This is the walking surface under each foot of a 23 kg soccer robot, on artificial grass and hall floors.

- It goes under a flat aluminium foot plate, 144 mm wide and 260 mm long, with 12 mm corner radii. The datum is the point under the ankle: the plate reaches 122 mm forward and 138 mm back.
- Four flat screw heads, 9 mm across, lie flush in the plate's underside, 30 mm from the datum to the front, back, left and right. A driver must reach them with this part in place.
- The foot lands with up to 770 N.
- The foot also kicks balls, and a kick must not peel this part off.
- It may be up to 5 mm thick.
- The need is 10 a year.

Grip calls for rubber. Spread over the foot, 770 N is only about 0.02 MPa, so 3 mm of NBR sheet is enough to bear it and keeps the foot low. It does not soften a flat landing: with a modulus of about 5 MPa it gives by 0.02 / 5 x 3 = 0.01 mm, and 5 mm of it would give by only 0.02 mm. The legs have to take up the landing. Sheet also needs no mould: a laser cuts outline and holes in one go.

The outline is set back 1 mm from the plate all round, with 11 mm corners. A kick then lands on the metal edge and not on the glue line. The sole is glued over its whole face, because screws through rubber would stand in the tread.

Four 10 mm holes leave the 9 mm screw heads free, so the screws can be undone without tearing the sole off.

The model, in CadQuery:

```python
"""Sole. Glued all over, and set back so that a kick lands on the plate."""

import cadquery as cq

SENSOR_PCD = 60
FOOT_W = 72
TOE = -122
HEEL = 138
SOLE_T = 3
INSET = 1

result = (
    cq.Workplane("XY", origin=(0, (TOE + HEEL) / 2, 0))
    .rect(2 * (FOOT_W - INSET), HEEL - TOE - 2 * INSET)
    .extrude(SOLE_T)
    .edges("|Z")
    .fillet(12 - INSET)
    .faces(">Z")
    .workplane(origin=(0, 0, 0))
    .polarArray(SENSOR_PCD / 2, 0, 360, 4)
    .hole(10)
)
```
